Four air lines of 4 mm have to pass through the hollow last axis of a robot without touching anything that turns. The motor shaft and reducer around them have a 16 mm bore and run at up to 4,800 rpm.

I want a standing guide between the lines and that bore. At the rear it is clamped in a holder, 11 mm deep. At the front it enters the socket of a rotary air union, 16 mm deep, and must keep the union's spindle from turning. From the floor of one seat to the floor of the other is 282 mm. Both seats can be bored to suit, and each has a set screw.

The lines are threaded through by hand, and damp air gets in. We need 60 a year.

Four 4 mm lines side by side fill a circle of about 9.8 mm, and the bore around them is 16. A drawn stainless tube of 14.29 mm with a 1.2 mm wall fits between: 11.9 mm inside for the lines, and 0.86 mm of air all round to the turning bore.

Stainless 304 won't rust in damp air. A steel wall is also thin enough for this gap and still stiff over the free length between the two seats, and it takes the set screws that hold the spindle still.

The tube is sawn to 281 mm, 1 mm less than the seats allow, so it can't jam between their floors. The only other work is a countersink in each mouth. A sawn edge there would cut the lines as they are pulled through.

The model, in CadQuery:

```python
"""Guide tube."""

import cadquery as cq

WAVE_20_OUT_Z = 19  # output face above the flange's seat
FLANGE_SERVO_LENGTH = 150
WRIST_BACK = -40
WRIST_FRONT = 44
FLANGE_L = 19
FLANGE_X = WRIST_FRONT + WAVE_20_OUT_Z + FLANGE_L
GUIDE_D, GUIDE_WALL = 14.287, 1.2  # a standing tube takes the four air lines through J6's motor and reducer
HOLDER_SEAT = 11
UNION_FLOOR = 18
BRACKET_LEG = 17

GUIDE_L = FLANGE_X + BRACKET_LEG - UNION_FLOOR - WRIST_BACK + FLANGE_SERVO_LENGTH + HOLDER_SEAT - 1

bore = GUIDE_D - 2 * GUIDE_WALL
sink = GUIDE_D - 1.2  # countersink's diameter

guide = (  # it also keeps the air union's spindle from turning
    cq.Workplane("XY")
    .circle(GUIDE_D / 2)
    .circle(bore / 2)
    .extrude(GUIDE_L)
    .edges(cq.selectors.RadiusNthSelector(0))
    .chamfer((sink - bore) / 2)
)

result = guide
```
